A small part with one job: press a soft finger's base bar up against the rocker that swings it. It slips sideways through a window in the finger, 7.8 mm high and 33 mm long, and is drawn up by two M2 screws.

Take the middle of the bar's contact as datum. The screws stand 8.75 mm to either side, across the finger. The bar is silicone, 10 mm wide with rounded edges (7.4 mm flat), and needs contact over 12 mm of its length. Squeezing it home takes about 42 N, and a hard grip shifts that load toward one end of the contact. The rocker above is 24 mm wide. The finger bends at the edge of the clamp with every grip and must not be cut there. Wet fruit hangs below. 60 a year.

The plate is a short beam between two screws. With 42 N spread over the 7.4 mm flat, the bending moment is 21 × (8.75 − 1.85) = 145 N mm. A section 12.8 mm long and 2.6 mm thick has a modulus of 14.4 mm³, so the stress is 10 MPa, or 20 MPa if a hard grip puts it all on half the length. Solid PLA carries that, and 2.6 mm slips easily through the window.

I print it flat and completely filled, so the layers lie along the bending stress. Its length of 12.8 mm gives the contact asked for: the chamfers at its two ends leave 12 mm flat. A plate 12 mm long would leave only 11.2 mm, 0.8 mm too little, and the window easily allows the longer one. Its width of 24 mm matches the rocker and leaves 2 mm outside each 2.4 mm hole.

The top edges carry a 0.4 mm chamfer, because a sharp printed edge would work into the silicone where the finger bends.

CAD program (CadQuery, mm):

```python
"""Clamp plate."""

import cadquery as cq

LEAD_IN = 0.4  # chamfer of the top edges
CLAMP_L, CLAMP_W, CLAMP_T = 12.8, 24, 2.6  # the length leaves 12 flat between the chamfers
CLAMP_PITCH = 17.5
CLAMP_HOLE = 2.4

result = (
    cq.Workplane("XY")
    .box(CLAMP_L, CLAMP_W, CLAMP_T, centered=(True, True, False))
    .translate((0, 0, -CLAMP_T))
    .faces(">Z")
    .edges()
    .chamfer(LEAD_IN)  # so that it doesn't cut the finger
    .faces(">Z")
    .workplane(origin=(0, 0, 0))
    .rarray(1, CLAMP_PITCH, 1, 2)
    .hole(CLAMP_HOLE)
)
```
